A C-shaped sensor board, 1.6 mm thick with a 38.8 mm bore, has to stand centred round a bearing boss in a motor's aluminium end shield, insulated from the metal. The boss is 35 mm across and rises 11 mm from the shield's floor; the board's underside belongs 10 mm above that floor, and two M3 screws at 25 mm either side of the axis pass through 3.2 mm holes in the board into the shield, each clamping with about 500 N. A ring magnet turns from 14 mm above the floor, the surroundings reach 100 °C, and 1,000 shields a year are fitted.

The part must insulate, centre itself on the boss and carry clamping force when warm. Glass-filled nylon does all three, and the shape can be moulded in a simple two-plate tool without slides.

A sleeve slips over the boss and centres the carrier. It doesn't centre the board, whose bore clears it by 0.3 mm all round; the two screws do that, with about 0.1 mm of play to each side in the board's holes. The sleeve's bore narrows from 35.5 to about 35.1 mm, so it goes on easily and ends close to the boss. It is 12 mm high: it passes through the board and covers the boss's rim, yet stays 2 mm short of the magnet.

Two posts, 10 mm high, carry the board at the screws. Their tops are 6.5 mm across with 3.4 mm holes, so 500 N on 24 mm² is 21 MPa. A base plate joins posts and sleeve. Plate and sleeve are both 1.5 mm thick, so they cool evenly. Sleeve and posts have about 1 degree of draft, and the roots on the plate have 0.5 mm fillets.

The model, in CadQuery:

```python
"""Hall carrier."""

import math
import cadquery as cq

LEAD = 0.5
M3_CLEAR = 3.4
DRAFT = 0.5
CARRIER_H, CARRIER_D, CARRIER_BORE, CARRIER_WALL, CARRIER_SLEEVE_H, CARRIER_BOSS_D = 10, 46, 35.5, 1.5, 12, 6.5
HALL_SCREW_R = 25
HALL_SCREWS = [(i * HALL_SCREW_R, 0) for i in (1, -1)]


def turned(points):
    """A turned piece, revolved about Z; points are (diameter, z)."""
    return cq.Workplane("XZ").polyline([(d / 2, z) for d, z in points]).close().revolve(360, (0, 0), (0, 1))


def screw_cones(diameter):
    """A drafted cone at each hall screw; diameter is at the top."""
    cone = cq.Solid.makeCone(diameter / 2 + lean / 2, diameter / 2, CARRIER_H)
    return cq.Workplane("XY").pushPoints(HALL_SCREWS).eachpoint(lambda loc: cone.moved(loc))


lean = 2 * CARRIER_SLEEVE_H * math.tan(math.radians(2 * DRAFT))
outer = CARRIER_BORE - lean + 2 * CARRIER_WALL
slot_w = CARRIER_BOSS_D + 2
carrier = (
    cq.Workplane("XY")
    .circle(CARRIER_D / 2)
    .extrude(CARRIER_WALL)
    .union(cq.Workplane("XY").slot2D(2 * HALL_SCREW_R + slot_w, slot_w).extrude(CARRIER_WALL))
    .cut(cq.Workplane("XY").circle(outer / 2 - LEAD).extrude(CARRIER_WALL))
    .union(turned([(CARRIER_BORE, 0), (outer + lean, 0), (outer, CARRIER_SLEEVE_H), (CARRIER_BORE - lean, CARRIER_SLEEVE_H)]))
    .union(screw_cones(CARRIER_BOSS_D))
    .cut(screw_cones(M3_CLEAR))
)
plate = carrier.faces("|Z").faces(">Z[1]").val()
roots = [edge for root in plate.innerWires() for edge in root.Edges()]

result = carrier.newObject(roots).fillet(CARRIER_WALL / 3)
```
